On the front of a toolbox lid, two hooks a box, 60,000 a year, take the pull of the latches. Measured up from the lid's lower edge and out from its face, the 2.5 mm bar of a wire loop must come to rest at 11 mm up and 3.7 mm out; it is pulled straight down, with 250 N normally and 530 N when parts fall tight, and the latch can raise it by 5.8 mm to free it. The loop's legs pass 21.5 mm apart, 2.4 mm clear of the lid's face, and the lid offers two 3.3 mm holes 9.4 mm up, 11.5 mm either side of the hook's middle, outdoors and within reach of hands.

The bar needs support on both sides of its middle and a guard in front. A top-hat strip gives both: 1.21 mm DC01, bent in a progressive die, tumbled and nickel plated.

The hat is 13 mm wide, so it fits between the loop's legs, and stands 7.4 mm out. Each side has a slot 3 mm wide, open at the top. The bar drops in and rests on the slots' floors, with the hat's front wall outside it. The hook is 3.75 mm deep, so a rise of 5.8 mm frees the bar with 2 mm to spare.

At 530 N each side bears 265 N / (2.5 × 1.21 mm²) = 88 MPa, and 8 mm of uncut hat lies below the seat to carry it.

The flat ears take the rivets. Ear and rivet head together stand 2.1 mm high, under the passing legs.

The model, in OpenSCAD:

```openscad
// Keeper. Y runs up the lid from 8 mm below its lower edge, Z out from its face.

$fn = 96;
EPS = 0.01;

THICK = 1.21;
KEEPER_BEND = 0.8;
RIVET_HOLE = 3.2;
KEEPER_W = 32;
KEEPER_Y = 15.5;
KEEPER_H = 12;
KEEPER_R = 3;
HAT_W = 13;
HAT_H = 7.4;
SEAT = [19, 3.7];  // where the middle of the loop's bar lies
SEAT_W = 3;
SEAT_R = 0.6;
KEEPER_HOLES = [for (s = [-1, 1]) [s * 11.5, 17.4]];
LOOP_D = 2.5;
OUTER_BEND = KEEPER_BEND + THICK;
KEEPER_EAR = (KEEPER_W - HAT_W) / 2 - KEEPER_BEND;
HAT_SIDE = HAT_H - 2 * OUTER_BEND;
HAT_TOP = HAT_W - 2 * OUTER_BEND;

// Points of a quarter bend about c, from angle a to angle b
function bend(c, r, a, b) =
    let (n = ceil($fn / 4))
    [for (i = [0:n])
        let (t = a + (b - a) * i / n)
        c + r * [cos(t), sin(t)]];

// The section of the bent sheet: along the underside, then back over the top
module section() {
    end = KEEPER_W / 2 + EPS;  // the ears run past the outline that trims them
    foot_x = KEEPER_W / 2 - KEEPER_EAR;
    top_x = HAT_TOP / 2;
    top_z = OUTER_BEND + HAT_SIDE;

    polygon(concat(
        [[-end, 0]],
        bend([-foot_x, OUTER_BEND], OUTER_BEND, -90, 0),
        bend([-top_x, top_z], KEEPER_BEND, 180, 90),
        bend([top_x, top_z], KEEPER_BEND, 90, 0),
        bend([foot_x, OUTER_BEND], OUTER_BEND, 180, 270),
        [[end, 0], [end, THICK]],
        bend([foot_x, OUTER_BEND], KEEPER_BEND, 270, 180),
        bend([top_x, top_z], OUTER_BEND, 0, 90),
        bend([-top_x, top_z], OUTER_BEND, 90, 180),
        bend([-foot_x, OUTER_BEND], KEEPER_BEND, 0, -90),
        [[-end, THICK]]
    ));
}

module rounded_rect(size, r) {
    offset(r = r)
        square([size[0] - 2 * r, size[1] - 2 * r], center = true);
}

module keeper() {
    translate([0, KEEPER_Y, 0])
        intersection() {
            rotate([90, 0, 0])
                linear_extrude(height = KEEPER_H + 2 * EPS, center = true)
                    section();
            translate([0, 0, -EPS])
                linear_extrude(height = HAT_H + 2 * EPS)
                    rounded_rect([KEEPER_W, KEEPER_H], KEEPER_R);
        }
}

module rivet_holes() {
    for (p = KEEPER_HOLES)
        translate([p[0], p[1], -EPS])
            cylinder(d = RIVET_HOLE, h = HAT_H + EPS);
}

module seat() {
    translate([0, SEAT[0] - LOOP_D / 2 + KEEPER_H / 2, SEAT[1]])
        rotate([90, 0, 90])
            linear_extrude(height = 2 * HAT_W, center = true)
                rounded_rect([KEEPER_H, SEAT_W], SEAT_R);
}

difference() {
    keeper();
    rivet_holes();
    seat();
}
```
